A hot-melt valve opens and shuts by a needle that an air piston lifts 1.5 mm and a spring presses home with 39 N. Heights run up from the lower rim of the seat, a 90 degree cone that widens from 2 to 4 mm. The needle stands in a 5 mm glue passage, then passes a seal cartridge from 94 to 120 mm with a 3.3 mm guide bore and two O-rings of 3 × 1.8 mm in 6.3 mm pockets. The piston's underside is at 135 mm; it is 9 mm high with a 2.5 mm bore, and a stop screw meets its top face, which the needle must not reach. Glue is at 200 °C and 0.7 MPa, and 300 needles go into machines each year.

Point and shank both wear, one on the seat and one in the seals. So the needle is 420 stainless, turned from drawn bar, hardened, then ground on shank and point.

The shank is 3.175 mm. In a 6.3 mm pocket that leaves 1.56 mm for a 1.8 mm cord, a squeeze of 13%, and it runs free in the 3.3 mm guide.

The point is a 90 degree cone like the seat, cut off at 1.2 mm, so it enters the 2 mm throat by 0.4 mm and bears on the cone.

At the piston the shank steps down to a 2.52 mm spigot, a press fit in the 2.5 mm bore. The step takes the spring's push: 39 N on 3.0 mm² is 13 MPa. The spigot ends 0.4 mm below the piston's top. Over the free 94 mm the shank would buckle only at about 1,100 N.

The part in CadQuery (millimetres):

```python
"""Needle. Origin: the flat end of its point, 0.4 below the seat's lower rim when shut.

NEEDLE_TIP and PISTON_Z are heights above the nozzle's tip, which lies 14 below that rim.
"""

import cadquery as cq

NEEDLE_D = 3.175
NEEDLE_TIP = 13.6
NEEDLE_L = 144
PISTON_Z = 149
NEEDLE_SHOULDER, NEEDLE_SPIGOT = PISTON_Z - NEEDLE_TIP, 2.52


def turned(*profile):
    """A revolve about z of (diameter, height) corners."""
    return (
        cq.Workplane("XZ")
        .polyline([(d / 2, z) for d, z in profile])
        .close()
        .revolve(360, (0, 0), (0, 1))
    )


result = turned(
    (0, 0),
    (1.2, 0),
    (NEEDLE_D, (NEEDLE_D - 1.2) / 2),
    (NEEDLE_D, NEEDLE_SHOULDER),
    (NEEDLE_SPIGOT, NEEDLE_SHOULDER),
    (NEEDLE_SPIGOT, NEEDLE_L - 0.3),
    (NEEDLE_SPIGOT - 0.6, NEEDLE_L),
    (0, NEEDLE_L),
)
```
